The camera of a sewer crawler needs a watertight middle section, 200 a year, that carries a board camera and a lamp board and gets rid of about 4 W from the lamps. Behind, at z 0, a cover of 54 × 37 mm with 5 mm corners closes it on a 0.5 mm rubber gasket, squeezed to 0.4 mm, with M2 screws at (±24.7, ±10) and (±15, ±16.2), and a bracket's M2 screws follow at (±6, ±15.3); in front, a bezel of the same outline has M2 screws at (±24, ±15.3) and (±9, ±16.2), and through a 1.5 mm rubber gasket, squeezed to 1.3 mm, presses a 47 × 27.6 × 2 mm window with 5 mm corners on a 1.5 mm rubber seat. The lamp board is 43.4 × 24 × 1 mm with 4 mm corners and screws at (±12, 0); the camera's 24 × 22 mm board hangs on 6 mm posts at (±9.5, ±8.5), its 14 mm lens reaches 12.3 mm forward from the board, and one lead must pass to the lamps.

Heat and sealing both point to one solid piece, milled from 6061 and anodised. A web 3 mm thick across the inside carries the camera behind and the lamp board in front, and leads the lamps' heat straight to the outer walls.

The room on both sides of the web is 44 × 24.6 mm, which takes the lamp board with 0.3 mm all round. The walls are then 5 and 6.2 mm, enough for the M2 threads beside the room. The threads in the walls are blind, so no screw opens a way for water.

The web begins at z 12. With 6 mm posts the lens then ends at 18.3, and the body is 21 mm deep, so the window's inner face at 19 clears it by 0.7 mm.

The window lies in a rebate 3.2 mm deep. Flush with the front, it squeezes its 1.5 mm seat to 1.2 mm. The web has a 15 mm hole for the lens and one of 6.5 mm for the lamps' lead.

The model, in CadQuery:

```python
"""Camera body. A web inside carries the camera module behind and the lamps in front."""

import cadquery as cq

PITCH = {2: 0.4, 2.5: 0.45, 3: 0.5, 4: 0.7, 5: 0.8}
CAMERA_W = 54
CAMERA_H = 37
CAMERA_R = 5
BODY_L = 21
BEZEL_SCREWS = [(s * x, e * y) for x, y in ((24, 15.3), (9, 16.2)) for s in (-1, 1) for e in (-1, 1)]
BACK_SCREWS = [(s * x, e * y) for x, y in ((24.7, 10), (15, 16.2)) for s in (-1, 1) for e in (-1, 1)]
BASE_SCREWS = [(x, y) for x in (-6, 6) for y in (-15.3, 15.3)]
CAMERA_TAP, BEZEL_TAP = (2, 5.6), (2, 5.2)
CAMERA_ROOM, GLASS, GLASS_T, GLASS_PLAY = (44, 24.6, 4), (47, 27.6, 5), 2, 0.2  # width, height, radius
SEAT_SET = 1.2
REBATE_DEPTH = GLASS_T + SEAT_SET
CAMERA_WEB_Z = 12
CAMERA_WEB_T = 3
LENS_WAY = 15
LAMP_WAY = 6.5
LAMP_WAY_X = 18.5
SENSOR_SCREWS = [(x, y) for x in (-9.5, 9.5) for y in (-8.5, 8.5)]
LAMP_SCREWS = [(-12, 0), (12, 0)]
BACK = cq.Plane(origin=(0, 0, 0), xDir=(1, 0, 0), normal=(0, 0, -1))
WEB_FRONT = cq.Plane(origin=(0, 0, CAMERA_WEB_Z + CAMERA_WEB_T))
FRONT = cq.Plane(origin=(0, 0, BODY_L))


def thread_depth(tap):
    return tap[1] + 1.5 * PITCH[tap[0]]


def drill_depth(tap):
    return tap[1] + 3 * PITCH[tap[0]]


def bored(part, plane, places, diameter, depth):
    return part.copyWorkplane(cq.Workplane(plane)).pushPoints(places).hole(diameter, depth)


def tapped(part, plane, places, tap):
    part = bored(part, plane, places, tap[0], thread_depth(tap))
    return bored(part, plane, places, tap[0] - PITCH[tap[0]], drill_depth(tap))


def rounded(width, length, radius):
    """A rounded rectangle."""
    return cq.Sketch().rect(width, length).vertices().fillet(radius)


def rebate():
    return rounded(GLASS[0] + 2 * GLASS_PLAY, GLASS[1] + 2 * GLASS_PLAY, GLASS[2] + GLASS_PLAY)


body = (
    cq.Workplane("XY")
    .placeSketch(rounded(CAMERA_W, CAMERA_H, CAMERA_R))
    .extrude(BODY_L)
    .cut(cq.Workplane("XY").placeSketch(rounded(*CAMERA_ROOM)).extrude(CAMERA_WEB_Z))
    .cut(cq.Workplane(WEB_FRONT).placeSketch(rounded(*CAMERA_ROOM)).extrude(BODY_L))
    .cut(cq.Workplane(FRONT).placeSketch(rebate()).extrude(-REBATE_DEPTH))
)
for places, diameter in (([(0, 0)], LENS_WAY), ([(LAMP_WAY_X, 0)], LAMP_WAY), (SENSOR_SCREWS + LAMP_SCREWS, 2)):
    body = bored(body, WEB_FRONT, places, diameter, CAMERA_WEB_T)
body = tapped(body, BACK, BACK_SCREWS + BASE_SCREWS, CAMERA_TAP)
body = tapped(body, FRONT, BEZEL_SCREWS, BEZEL_TAP)

result = body
```
